The open ends of a forearm rest's beam have to be closed, so that nobody touches a sawn edge.

- The beam is a powder-coated aluminium tube, 76.2 x 38.1 mm outside and 69.85 x 31.75 mm inside, with outer corners of 3.175 mm radius.
- The end must look like a continuation of the tube and be pleasant to brush against with an arm.
- It may reach up to 15 mm beyond the tube and 50 mm into it.
- It carries no load except an occasional knock.
- It should come off by hand, without leaving screw holes in the tube.
- 40 a year.

The cap has two sections: a head with the tube's own outline, 10 mm long, and a plug that goes 12 mm into the tube. The head's outer edge is rounded to 2.5 mm, so an arm slides over it.

The plug measures 69.35 x 31.25 mm, half a millimetre less than the tube each way. That leaves room for the coating and for a dab of silicone, which holds the cap and lets it be pulled off by hand.

It is hollow from the inside, with a 3 mm end wall and about 2.6 mm round the plug. This saves powder and printing time, and the part needs no more strength.

A mould wouldn't pay at 40 a year. The cap is printed in PA12, which withstands knocks, and painted.

CAD program (CadQuery, mm):

```python
"""Beam cap."""

import cadquery as cq

LEG_D = 76.2
TUBE_WALL = 3.175
BEAM_H = 38.1
BEAM_CAP = 10

cap = (
    cq.Workplane("XY")
    .rect(LEG_D, BEAM_H)
    .extrude(BEAM_CAP)
    .edges("|Z")
    .fillet(TUBE_WALL)
    .faces(">Z")
    .edges()
    .fillet(2.5)
)

plug = (
    cq.Workplane("XY")
    .rect(LEG_D - 2 * TUBE_WALL - 0.5, BEAM_H - 2 * TUBE_WALL - 0.5)
    .extrude(-12)
    .edges("|Z")
    .fillet(1)
)

cavity = (
    cq.Workplane("XY")
    .workplane(offset=-12)
    .rect(LEG_D - 12, BEAM_H - 12)
    .extrude(12 + BEAM_CAP - 3)
    .edges("|Z")
    .fillet(1)
)

result = cap.union(plug).cut(cavity)
```
